A field robot's box-shaped body needs its rear end closed against mud and spray. Positions are in mm from the middle of the body's lower edge, seen from outside.

1. The body's end measures 400 wide and 205.5 high.
2. Behind lies a stiff 12 mm frame with a window from x -178 to 178, 15.5 to 124.5 high. It has M4 threads at heights 8 and 130.5 (x 0, ±185) and 69.5 (x ±192), and M5 threads at x ±175, height 166.5. It is open behind the isolator and the vent.
3. It carries a battery isolator (22 mm neck, x 0, height 167), a brake release (14 mm neck, x 0, height 104.5) and a vent (12 mm neck, x -91.5, height 166).
4. A hand pulls the brake release with about 100 N.
5. It must come off for service and seal again.
6. Three are needed a year.

The frame behind already gives stiffness and threads, so the panel can be a plain flat cover: 2 mm 5052 sheet, laser-cut and powder-coated, without a fold. It takes the body's full 400 x 205.5 mm outline, with corners rounded to 1.5 mm.

One sheet over the whole end leaves no joint across it to seal. Eight M4 screws round the lower part and two M5 screws above press it on its sealing compound, and all of them come out from outside.

Screw holes are 4.5 and 5.5 mm, ordinary clearance, so that ten threads line up. The three fittings get holes 0.3 mm larger than their necks, small enough for their own seals to cover. A pull on the brake release draws the sheet away from the frame, so the screws must hold it. The nearest, the M4 at x 0, sits 26 mm above and the next 96.5 mm below, so the upper one takes about 79 of the 100 N. The sheet bends with 79 x 26 = 2050 N mm; a strip only 40 mm wide, less the 14.3 mm hole, then sees 120 MPa, and 5052-H32 bears about 160 before it yields.

The part in CadQuery (millimetres):

```python
"""Rear panel, seen from outside. y is the height above the ground; the body's lower edge lies at y = 123.5."""

import cadquery as cq

TYRE_D = 356
AXLE_Z = TYRE_D / 2
CLEAR = {3: 3.4, 4: 4.5, 5: 5.5, 6: 6.6, 8: 9}
SHEET = 2
BLOCK_H = 36.5
BODY_W = 400
HULL_T = 3
HULL_TOP = 329
BAR_H = 15
BAR_TOP = AXLE_Z - BLOCK_H
FLOOR_Z = BAR_TOP - BAR_H
HULL_Z = FLOOR_Z - HULL_T
HATCH_SCREWS = [(x, z) for z in (131.5, 254) for x in (-185, 0, 185)] + [(x, 193) for x in (-192, 192)]
PANEL_SCREWS = [(-175, 290), (175, 290)]
SOCKET_PLATE_AT = (91.5, 289.5)
DOME_AT = (0, 290.5)
ISOLATOR_AT, ISOLATOR_HOLE, VENT_AT, VENT_HOLE = DOME_AT, 22.3, SOCKET_PLATE_AT, 12.3  # at openings of the frame behind
RELEASE_AT, RELEASE_HOLE = (0, 228), 14.3


def panel(z0, z1, holes):
    """An end sheet between two heights, with groups of round holes."""
    sheet = (
        cq.Workplane("XY")
        .center(0, (z0 + z1) / 2)
        .rect(BODY_W, z1 - z0)
        .extrude(SHEET)
        .edges("|Z")
        .fillet(1.5)
    )
    for spots, d in holes:
        sheet = sheet.cut(cq.Workplane("XY").pushPoints(spots).circle(d / 2).extrude(SHEET))
    return sheet


def make_rear_panel():
    holes = [(HATCH_SCREWS, CLEAR[4]), (PANEL_SCREWS, CLEAR[5]), ([(-VENT_AT[0], VENT_AT[1])], VENT_HOLE), ([RELEASE_AT], RELEASE_HOLE), ([ISOLATOR_AT], ISOLATOR_HOLE)]
    return panel(HULL_Z, HULL_TOP, holes)


result = make_rear_panel()
```
